- Carries the outer half of a folding wall lamp, with mains leads inside.
- Datum: the wall swivel's axis; the elbow's axis is 230 mm out.
- At the wall end it sits in a 12.1 mm hole whose seat is 2.5 mm from the datum axis, in a barrel of 8 mm radius.
- At the elbow a round stub, 9.9 mm across and 6 long, enters it. The stub's shoulder, 12 mm across, is 9 mm short of the elbow's axis.
- Both ends are steel and are joined for good.
- Load: a pull on the lamp bends it with 21 N m at the wall barrel and 11 N m at the stub.
- Leads in a 3.6 mm sleeve are drawn through after joining.
- 20,000 a year, for dry rooms.

Bending at the wall barrel settles the wall thickness. A 12 x 1.5 tube has a modulus of 116 mm³ and sees about 180 MPa. A 1.0 wall would see 240, which leaves S355 much less in hand. Both joints are brazed, so no thread weakens the wall.

The tube is a stock size, sawn to 218.5 mm: from the seat 2.5 mm off one axis to the shoulder 9 mm off the other. The elbow end is bored to 10 mm for 6.3 mm, which gives the stub 0.1 of play for braze and 0.3 of room at its tip, so the tube seats on the shoulder. The thinned end sees about 130 MPa.

At the wall end the 9 mm bore is countersunk 0.5, so that the sleeve doesn't drag over a sharp edge.

The model, in OpenSCAD:

```openscad
// Inner arm. Its far end is bored for the elbow's stub.
//
// z runs along the arm from its wall end, which is 2.5 mm out from the wall swivel's axis.

$fn = 96;

MOUTH = 0.5;
END_PLAY = 0.3;
INNER_L = 230;
ARM_D = 12;
ARM_WALL = 1.5;
ARM_SEAT = 2.5;
STUB_AT = 9;
STUB_D = 10;
STUB_L = 6;
ARM_BORE = ARM_D - 2 * ARM_WALL;
eps = 0.01;

// The mouth at z = 0 is countersunk for the leads.
module tube(outside, bore, length) {
    difference() {
        cylinder(d = outside, h = length);
        translate([0, 0, -eps])
            cylinder(d = bore, h = length + 2 * eps);
        translate([0, 0, -eps])
            cylinder(r1 = bore / 2 + MOUTH + eps, r2 = bore / 2 - eps, h = MOUTH + 2 * eps);
    }
}

length = INNER_L - ARM_SEAT - STUB_AT;

module arm() {
    difference() {
        tube(ARM_D, ARM_BORE, length);
        translate([0, 0, length - STUB_L - END_PLAY])
            cylinder(d = STUB_D, h = STUB_L + END_PLAY + eps);
    }
}

arm();
```
